A phone looks sideways into the open head of a telescope, at a small mirror on the tube's axis, and this screen shuts out the light behind that mirror. The head consists of two hexagonal plates, 160 mm across flats and 5 mm thick; measured along the tube from the lower plate's underside, they lie at 0 to 5 and 159 to 164 mm, and the screen goes on the three sides away from the phone, meeting captive M3 nuts at 2.5 and 161.5 mm on the two slanted sides, 29 mm from each side's middle toward the phone. Side light must be blocked until at least 15 mm past the axis on the phone's side. Handling is the only load, dew is normal, each gram costs nearly 4 g of balance weight at the tail, and 50 are made a year.

Weight decides the wall. The screen's outline is about 326 mm long and it is 168 mm high, so every millimetre of thickness adds some 70 g here and about 260 g at the tail. I make the wall 1.3 mm.

The section is the same nearly all the way up, so the screen is printed standing, in PETG, without support. A brim holds the thin outline to the bed. Thermoforming would need a tool that 50 a year cannot pay for.

Three flats lie on the plates' sides. The slanted two run on past the corners as wings and end 19 to 23 mm past the axis on the phone's side. A free edge of 1.3 mm would flap and break in the hand, so each ends in a bead 7 mm deep and 8 mm wide, tapering into the wall.

Four 3.4 mm holes take the screws. The wings stop 6 mm short of the top.

CAD program (FreeCAD, mm):

```python
"""Light baffle. Lies on the head ribs' three far sides, behind the flat as the phone sees it; the slanted two run on as wings.

The ribs are the head's two plates. The origin is on the tube's axis, 1 mm below the lower plate's underside; z runs up the tube and the phone
lies toward -y. The heights listed below count from the axis on which the tube tilts.
"""

import math
import FreeCAD as App
import Part
from FreeCAD import Vector

SHEET = 5
HOLE_M3 = 3.4
RIB_FLAT = 80
TAIL_Z, BOX_RIB_Z, MID_RIB_Z, HEAD_Z, HEAD_L = -142, 52, 292, 403, 154
RIB_LEVELS = (TAIL_Z + SHEET / 2, -BOX_RIB_Z, BOX_RIB_Z, MID_RIB_Z, HEAD_Z - SHEET / 2, HEAD_Z + HEAD_L + SHEET / 2)
BAFFLE_WALL, BAFFLE_FROM, BAFFLE_WINGS, BAFFLE_TO = 1.3, 397, 559, 565
BAFFLE_REACH, BAFFLE_BEAD = 69, (7, 8)  # from the middle of a rib's side to the wing's edge; the bead along that edge
BAFFLE_SCREW = 29
TAN30 = math.tan(math.radians(30))


def polar(r, angle):
    return r * math.cos(math.radians(angle)), r * math.sin(math.radians(angle))


def on_side(flat, along):
    """A point on a hexagon's side at 30 degrees, so far along it from its middle."""
    (x, y), (dx, dy) = polar(flat, 30), polar(along, 120)
    return x + dx, y + dy


def seat(origin, normal):
    return App.Placement(Vector(*origin), App.Rotation(Vector(0, 0, 1), Vector(*normal)))


def bores(part, places, d, depth):
    """Flat-bottomed holes in the part, each down its place's z."""
    drill = Part.makeCylinder(d / 2, depth, Vector(0, 0, -depth))
    return part.cut([drill.transformed(place.toMatrix()) for place in places])


BAFFLE_SEATS = [App.Placement(Vector(0, 0, 0), App.Rotation(Vector(0, 0, 1), a))
                * App.Placement(Vector(RIB_FLAT, s * BAFFLE_SCREW, 0), App.Rotation())
                for a, s in ((30, -1), (150, 1))]

out, (depth, width) = RIB_FLAT + BAFFLE_WALL, BAFFLE_BEAD
half = [on_side(out, out * TAN30), on_side(out, -BAFFLE_REACH), on_side(out - depth, -BAFFLE_REACH), on_side(out - depth, width - BAFFLE_REACH),
        on_side(RIB_FLAT, 2 * width - BAFFLE_REACH), on_side(RIB_FLAT, RIB_FLAT * TAN30)]
points = [Vector(x, y, 0) for x, y in [*half, *[(-x, y) for x, y in reversed(half)]]]
baffle = Part.Face(Part.makePolygon([*points, points[0]])).extrude(Vector(0, 0, BAFFLE_TO - BAFFLE_FROM))

wings_y = on_side(RIB_FLAT, -BAFFLE_SCREW - 8)[1]
baffle = baffle.cut(Part.makeBox(3 * RIB_FLAT, RIB_FLAT, BAFFLE_TO,
                                 Vector(-1.5 * RIB_FLAT, wings_y - RIB_FLAT, BAFFLE_WINGS - BAFFLE_FROM)))
baffle = bores(baffle, [side * seat((BAFFLE_WALL, 0, z - BAFFLE_FROM), (1, 0, 0)) for side in BAFFLE_SEATS for z in RIB_LEVELS[4:]],
               HOLE_M3, BAFFLE_WALL)

result = baffle.removeSplitter()
Part.show(result)
```
